Design the body tube between the housing and the front cap of a 150 mm actuator. The housing joint is z = 0 and the cap joint z = −208; y points up from the rod's axis.

Both neighbours have a spigot 63.94 across and 3 high, and each joint gets an O-ring 64 x 1.5. Four M5 tie rods run through at x, y = ±27. A carrier 51 across, with flats at y = ±20, slides inside. Its two pads, on ±x, are 15.8 wide with faces 30.9 from the axis. They need 0.1 play a side and bring up to 1.43 N m of torque.

A sensor board, 18 x 1.6, slides in from the housing end with its underside at y = 26; springs on its back press against something at y = 29. The nut's grease nipple faces down at z = −101 at mid-stroke. A nylon screw plug M6 x 6, which seals under its button head, closes the way to it.

The motor's side may come to x = 37.9. Splashing water; 500 a year.

Everything the barrel must guide runs straight from end to end, so one extrusion die in 6063 gives it all: two channels, two board rails, a rib for the springs and four 5.5 mm passages for the rods.

An extruded channel isn't true enough for 0.1 play, so it comes 0.3 small on each side and is broached to 16 wide, with floors 31 from the axis. That leaves 5 mm of wall behind each floor. The board's slot is 2.0 high for 1.6 of board, because the springs settle it on the rails. Small cones lead it in.

Outside it is 72 square, 1.9 clear of the motor at its closest. The corners are bevelled 6.5, and two shallow grooves run along each face.

After sawing, each end is bored from the channels: 64 wide and 3.4 deep for the spigot, and 68 wide and 1.15 deep for the O-ring. An M6 port in the underside reaches the nipple, and the plug's head seals on the flat round it.

The model, in CadQuery:

```python
"""Barrel. It runs from z = 0 at the housing to -BARREL_L. Four tie rods clamp it between cap and housing."""

import cadquery as cq

STROKE = 150
OVERTRAVEL = 3  # from each end of the stroke to its bumper: the limit switch trips within 1, and 1000 kg stop in 1.5 more
CLEAR = {3: 3.4, 4: 4.5, 5: 5.5, 6: 6.6, 8: 9, 10: 11}
SEAL_DEPTH = 1.15
SEAL_WIDTH = 2
SPIGOT_D = 64
WINDOW_H = 6
WINDOW_Z = 26
WINDOW_SILL = WINDOW_Z - WINDOW_H / 2
BARREL_W, BARREL_L, BARREL_BEVEL = 72, 208, 6.5
GROOVE_W, GROOVE_DEPTH, GROOVE_SPAN = 6, 2, 45
BARREL_BORE = 63
PORT_SPAN = 54
PROFILE_R = 0.5
HOLLOW_R = 0.4
CHANNEL_FLOOR = 31
CHANNEL_W = 16
RIB_TIP = 25
RIB_T = 3
RAIL_TIP, RAIL_GAP, RAIL_T, SLOT_PLAY = 24, 15.6, 3.6, 0.4  # rails for the encoder board
FUNNEL_D, SPRING_RIB_W = 5, 8  # the rails' lead-ins, and the rib that the board's springs bear on
REGISTER_DEPTH = 3.4
GREASE_THREAD = 6
BUMPER_ROOM = 2  # metal to metal when a bumper touches; a run-in with 1000 kg squeezes it 0.8
BALL_NUT_L = 38
NUT_FLANGE_T = 10
BEARING_X = 12
NUT_X = BEARING_X - BUMPER_ROOM - OVERTRAVEL - BALL_NUT_L
GREASE_X = NUT_X + NUT_FLANGE_T / 2 - STROKE / 2
BOARD_W = 18
BOARD_T = 1.6
BOARD_Z = 27.6
FUNNELS = [(side * (RAIL_GAP + BOARD_W) / 4, BOARD_Z - (BOARD_T - SLOT_PLAY) / 2) for side in (1, -1)]
PORTS = [(a * PORT_SPAN / 2, b * PORT_SPAN / 2) for a, b in ((1, 1), (-1, 1), (-1, -1), (1, -1))]


def from_below(z):
    """A plane at z for holes that run toward +Z."""
    return cq.Plane(origin=(0, 0, z), xDir=(1, 0, 0), normal=(0, 0, -1))


def bore(plane, d, depth):
    """The cutter for a flat-bottomed bore that starts at the plane."""
    return cq.Workplane(plane).circle(d / 2).extrude(-depth)


def barrel_outline():
    return cq.Sketch().rect(BARREL_W, BARREL_W).vertices().chamfer(BARREL_BEVEL).reset()


def barrel_profile(stock=0):
    """The extruded section: grooved outside; inside, two guide channels, the board's rails and rib, and four ports for the tie rods.

    stock: what the channels have before they are broached.
    """
    hollow = (
        cq.Sketch()
        .circle(BARREL_BORE / 2)
        .push([(side * (RIB_TIP + BARREL_W / 2), 0) for side in (1, -1)])
        .rect(BARREL_W, CHANNEL_W + 2 * RIB_T, mode="s")
        .reset()
        .rect(2 * (CHANNEL_FLOOR - stock), CHANNEL_W - 2 * stock)
        .push([(side * (RAIL_GAP + RAIL_T) / 2, RAIL_TIP + BARREL_W / 2) for side in (1, -1)])
        .rect(RAIL_T, BARREL_W, mode="s")
        .reset()
        .push([(0, WINDOW_SILL + WINDOW_H + BARREL_W / 2)])
        .rect(SPRING_RIB_W, BARREL_W, mode="s")
        .reset()
        .push([(0, BOARD_Z - BOARD_T + (BOARD_T + SLOT_PLAY) / 2)])
        .rect(BOARD_W + SLOT_PLAY, BOARD_T + SLOT_PLAY)
        .reset()
        .clean()
        .vertices()
        .fillet(HOLLOW_R)
        .reset()
    )
    profile = (
        barrel_outline()
        .rarray(BARREL_W, GROOVE_SPAN, 2, 2)
        .rect(2 * GROOVE_DEPTH, GROOVE_W, mode="s")
        .reset()
        .rarray(GROOVE_SPAN, BARREL_W, 2, 2)
        .rect(GROOVE_W, 2 * GROOVE_DEPTH, mode="s")
        .reset()
        .vertices()
        .fillet(PROFILE_R)
        .reset()
        .push(PORTS)
        .circle(CLEAR[5] / 2, mode="s")
        .reset()
    )
    return (
        cq.Workplane("XY")
        .placeSketch(profile)
        .extrude(-BARREL_L)
        .cut(cq.Workplane("XY").placeSketch(hollow).extrude(-BARREL_L))
    )


barrel = barrel_profile()
for end in (cq.Plane.XY(), from_below(-BARREL_L)):
    barrel = barrel.cut(bore(end, SPIGOT_D, REGISTER_DEPTH))
    barrel = barrel.cut(bore(end, SPIGOT_D + 2 * SEAL_WIDTH, SEAL_DEPTH))
for x, y in FUNNELS:
    funnel = cq.Solid.makeCone(0, FUNNEL_D / 2, FUNNEL_D / 2, pnt=cq.Vector(x, y, -REGISTER_DEPTH - FUNNEL_D / 2))
    barrel = barrel.cut(cq.Workplane(obj=funnel))
grease_plane = cq.Plane(origin=(0, -BARREL_W / 2, GREASE_X), xDir=(1, 0, 0), normal=(0, -1, 0))
barrel = barrel.cut(bore(grease_plane, GREASE_THREAD, BARREL_W - BARREL_BORE))

result = barrel
```
